At stall this servo pinion puts 200 N on the teeth of a 57-tooth wheel (module 0.3, 25 degree, shift -0.3), 9.9 mm away; the reduction is 57:9. It turns at up to 1,640 rpm between two oil-filled bronze bushes, 2 mm bore and 2 mm long, whose facing ends lie at heights 0 and 5.8 mm. Behind each bush is a free hole, 3.5 mm across and 0.5 mm deep. Pressing the bushes in closes their bores by 0.01 to 0.02 mm, and they may sit slightly out of line. The wheel it drives lies between 2.1 and 5.5 mm. It is itself driven by another wheel, whose 1.6 mm thick web must sit from 0.1 to 1.7 mm. The web has a broached hole in the form of this pinion's teeth, cut off at 3.03 mm across. That wheel's teeth lie below the lower bush, from -4.4 to -3 mm, and at stall they take some 33 N, largely against the 200 N. 3,000 a year are needed.

Nine teeth of module 0.3 leave a root of only 2.13 mm, so a bore for a pin would leave hardly any rim under 200 N. The pinion is cut on its own shaft instead. Halfway along the driven wheel, that core sees some 430 MPa in bending, which case-hardened 16MnCr5 carries.

The toothed body is 5.6 mm long, giving 0.2 mm end play between the bushes. Pivots of 1.97 mm, 2.1 mm long, use nearly the full length of both. The 0.03 mm under size covers the closing of the bores and a little misalignment.

A shift of +0.3 and 25 degree flanks thicken the tooth roots. The lowest 1.7 mm is ground down to 3 mm across the teeth. It slips into the web's hole and takes the torque there, and the step sets the web's height. Stub and pivots are ground true to each other after hardening.

CAD program (CadQuery, mm):

```python
"""Second pinion. Cut on its own shaft: at 200 N on its teeth, a bore would leave too thin a rim."""

from math import acos, cos, pi, radians, sin, tan
import cadquery as cq

LEAD_IN = 0.3
MODULE = 0.3
TEETH = 9
SHIFT = 0.3
PRESSURE_ANGLE = 25
SECOND_PINION_LENGTH = 5.6
HAT_WEB = 1.6
STUB_D = 3
STUB_PROUD = 0.1  # a pinion stands out of its wheel, so that only the pinion bears on the thrust face
PIVOT_D = 1.97
PIVOT_LENGTH = 2.1
TIP_D = MODULE * (TEETH + 2 + 2 * SHIFT)


def tooth_outline(outside_d):
    """Involute teeth with one tooth on +x, cut off at outside_d."""
    pitch_r, angle = MODULE * TEETH / 2, radians(PRESSURE_ANGLE)
    base_r, tip_r = pitch_r * cos(angle), outside_d / 2
    root_r = pitch_r - MODULE * (1.25 - SHIFT)
    thickness = MODULE * (pi / 2 + 2 * SHIFT * tan(angle))
    involute = lambda a: tan(a) - a
    half = lambda r: thickness / (2 * pitch_r) + involute(angle) - involute(acos(min(base_r / r, 1)))
    polar = lambda r, a: (r * cos(a), r * sin(a))
    radii = [base_r + (tip_r - base_r) * (k / 4) ** 1.5 for k in range(5)]
    pitch = 2 * pi / TEETH
    root_half = half(base_r)

    outline = cq.Workplane("XY").moveTo(*polar(root_r, -root_half))
    for k in range(TEETH):
        a = k * pitch
        outline = (
            outline.lineTo(*polar(base_r, a - root_half))
            .spline([polar(r, a - half(r)) for r in radii[1:]], includeCurrent=True)
            .threePointArc(polar(tip_r, a), polar(tip_r, a + half(tip_r)))
            .spline([polar(r, a + half(r)) for r in radii[-2::-1]], includeCurrent=True)
            .lineTo(*polar(root_r, a + root_half))
            .threePointArc(polar(root_r, a + pitch / 2), polar(root_r, a + pitch - root_half))
        )
    return outline.close()


def pinion(length):
    """A pinion with its stub teeth at the lower end, and lead-ins on stub and teeth."""
    shoulder = HAT_WEB + STUB_PROUD
    stub = cq.Workplane("XY").circle(STUB_D / 2).extrude(shoulder).faces("<Z").edges().chamfer(LEAD_IN)
    teeth = (
        cq.Workplane("XY", origin=(0, 0, shoulder))
        .circle(TIP_D / 2)
        .extrude(length - shoulder)
        .faces(">Z")
        .edges()
        .chamfer(LEAD_IN)
    )
    return stub.union(teeth).intersect(tooth_outline(TIP_D + 0.02).extrude(length))


ends = (-PIVOT_LENGTH, SECOND_PINION_LENGTH + PIVOT_LENGTH)
pivots = (
    cq.Workplane("XY", origin=(0, 0, ends[0]))
    .circle(PIVOT_D / 2)
    .extrude(ends[1] - ends[0])
    .faces("<Z or >Z")
    .edges()
    .chamfer(LEAD_IN)
)

result = pinion(SECOND_PINION_LENGTH).union(pivots)
```
